Design the disc that carries the blades of a robot lawn mower and turns at 3400 rpm in either direction. Heights count up from the cutting edges. A hub with a 39 mm face at 3 mm, a 12 mm pilot and three M4 threads on a 30 mm circle drives it from above. It carries four equal blades, 70 × 19 × 1.2 mm, ground at 25° on the upper side of both long edges, each with a 5.3 mm hole in the middle and a 7 × 4 mm slot 20 mm to each side. Two cut, with their tips on a 230 mm circle. The other two sweep the space above the disc. The housing leaves a radius of 122 mm, and its ceiling is at 14 mm in the highest setting, or 11.5 mm under screws at 62 mm radius. Each blade pulls outward with about 100 N, stones hit it, and wet clippings cling to everything. 20,000 a year.

The disc has to be light, balanced and tough against stones. I mould it in PA6-GF30, 170 mm across with a 2.5 mm web, and repeat the blade seats after half a turn for balance.

The cutting blades lie below, with their screws at 79.6 mm radius. A pad backs each one out to 88 mm, so less than 27 mm of blade stands free. The clearing blades lie on top at right angles, with their screws at 75 mm.

A peg in the inner slot keeps each blade from turning. Walls stand 0.2 mm from both long sides and take a stone's blow first. Under the disc they reach 1.2 mm below the edges; the price is that they brush the cut grass. As drawn, the disc misses one need: all its inside corners are sharp, and glass-filled nylon cracks from there when a stone hits. Before it is made, they must get a radius of 0.8 mm, for which the bevels leave room at the lower walls; at the pegs and beside the clearing blades' edges the gap allows only 0.2 mm. The walls beside the clearing blades end 0.6 to 0.9 mm short of the rim, which is too close for two radii of 0.8 mm, so they must run on into the rim and be as high as it is.

The middle is dished so that the hub's face sits at 3 mm, and the pilot hole is 12.15 mm. Ribs tie the blades' seats to the middle, and a low rim stiffens the edge.

The part in build123d (millimetres):

```python
"""Blade disc. The cutting blades lie under it along x, the clearing blades on top along y."""

import math
from build123d import *

BLADE_L = 70
BLADE_W = 19
BLADE_T = 1.2
BLADE_SLOT = 20
CUTTING_R, CLEARING_R, DISC_R, DISC_TOP = 79.6, 75, 85, 5.5
HUB_PCD = 30
HUB_D = 39
HUB_PILOT = 12
HUB_Z = 3


def tan(degrees):
    return math.tan(math.radians(degrees))


def polar(r, degrees, centre=(0, 0)):
    return centre[0] + r * math.cos(math.radians(degrees)), centre[1] + r * math.sin(math.radians(degrees))


def oblong(x0, x1, y0, y1=None):
    y0, y1 = (-y0, y0) if y1 is None else (y0, y1)
    return [(x0, y0), (x1, y0), (x1, y1), (x0, y1)]


def grown(points, by):
    """A closed outline moved outward."""
    corners = [Vector(*p) for p in points]
    turn = math.copysign(1, sum(a.cross(b).Z for a, b in zip(corners, corners[1:] + corners[:1])))
    out = []
    for a, b, c in zip(corners[-1:] + corners[:-1], corners, corners[1:] + corners[:1]):
        m, n = ((q - p).normalized().cross(Vector(0, 0, turn)) for p, q in ((a, b), (b, c)))
        out.append(tuple(b + (m + n) * (by / (1 + m.dot(n))))[:2])
    return out


def outline(points, z, r=0, by=0):
    """A closed wire at height z with corners of radius r, moved outward."""
    wire = Wire.make_polygon([(x, y, z) for x, y in grown(points, by)])
    return Face(wire).fillet_2d(max(r + by, 0.3), Face(wire).vertices()).outer_wire() if r else wire


def prism(points, root, tip, draft=1, r=0, by=0):
    """An outline raised from height root to height tip: true to size at its tip, wider at its root."""
    return Solid.make_loft([outline(points, root, r, by + abs(tip - root) * tan(draft)), outline(points, tip, r, by)], ruled=True)


def lathe(profile, x=0, y=0):
    """An (r, z) profile turned about the upright through x, y."""
    return Solid.revolve(Face(Wire.make_polygon([(x + r, y, z) for r, z in profile])), 360, Axis((x, y, 0), (0, 0, 1)))


def post(x, y, root, tip, d, draft=1):
    """A boss or a core pin: d across at its tip, wider at its root."""
    return lathe([(0, root), (d / 2 + abs(tip - root) * tan(draft), root), (d / 2, tip), (0, tip)], x, y)


def slab(points, z0, z1, r=0, by=0):
    return Solid.extrude(Face(outline(points, z0, r, by)), (0, 0, z1 - z0))


def cut(*tools):
    add(tools, mode=Mode.SUBTRACT, clean=False)


def join(*solids):
    add(solids, clean=False)


def hub_screws():
    return [polar(HUB_PCD / 2, a) for a in (30, 150, 270)]


web, half = DISC_TOP - 2.5, BLADE_W / 2 + 0.2
with BuildPart() as disc:
    join(lathe([(0, HUB_Z - 2.5), (22, HUB_Z - 2.5), (24.5, web), (DISC_R, web), (DISC_R - 0.1, DISC_TOP + 2.5), (DISC_R - 2, DISC_TOP + 2.5), (DISC_R - 2.5, DISC_TOP), (23, DISC_TOP), (HUB_D / 2 + 0.3, HUB_Z), (0, HUB_Z)]))
    for turn in (0, 180):
        # A channel with a peg for a cutting blade, and ribs back to the hub. Its walls reach below the edges and take a stone's blow before the peg does
        inner = CUTTING_R - BLADE_L / 2
        under_side = [slab(oblong(inner, DISC_R + 3, half), BLADE_T, DISC_TOP), slab(oblong(CUTTING_R - BLADE_SLOT - 3, CUTTING_R - BLADE_SLOT + 3, 1.8), 0, 2, 1.7),
                      *(prism(oblong(21, DISC_R - 8, side * half, side * (half + 2.4)), web + 1, -1.2, 0.5) for side in (-1, 1)), *(slab(oblong(21.5, inner + 1, y - 0.7, y + 0.7), BLADE_T, web + 1) for y in (-4, 0, 4))]
        join(*(s.rotate(Axis.Z, turn) for s in under_side))
        # A bed with a peg for a clearing blade, a seat for its screw, and a curved fin
        cut(slab(oblong(DISC_R - 5, DISC_R + 1, half), DISC_TOP, DISC_TOP + 5).rotate(Axis.Z, turn + 90), slab(oblong(DISC_R - 5, DISC_R + 1, half), DISC_TOP, DISC_TOP + 5).rotate(Axis.Z, turn))
        fin = Face(Wire([Edge.make_three_point_arc((50, -30, 0.5), (37, 0, 0.5), (50, 30, 0.5)), Edge.make_three_point_arc((50, 30, 0.5), (40.5, 0, 0.5), (50, -30, 0.5))]))
        top_side = [slab(oblong(CLEARING_R - BLADE_SLOT - 3, CLEARING_R - BLADE_SLOT + 3, 1.8), DISC_TOP - 1, DISC_TOP + BLADE_T, 1.7), post(CLEARING_R, 0, web + 1, web - 2, 15),
                    Solid.extrude(fin, (0, 0, web)) & slab(oblong(0, 47, 30), 0, 9), *(slab(oblong(20, 39.5, y - 0.7, y + 0.7), BLADE_T, web + 1) for y in (-10, 10)),
                    *(slab(oblong(CLEARING_R - 30, DISC_R - 4, side * half, side * (half + 2.4)), DISC_TOP - 1, DISC_TOP + 2) for side in (-1, 1))]
        join(*(s.rotate(Axis.Z, turn + 90) for s in top_side))
        cut(post(*polar(CUTTING_R, turn), -1, DISC_TOP + 1, 5.3, 0), post(*polar(CLEARING_R, turn + 90), -1, DISC_TOP + 1, 5.3, 0))
    cut(post(0, 0, -1, DISC_TOP, HUB_PILOT + 0.15, 0), *(post(x, y, -1, DISC_TOP, 4.4, 0) for x, y in hub_screws()))

result = disc.part
```
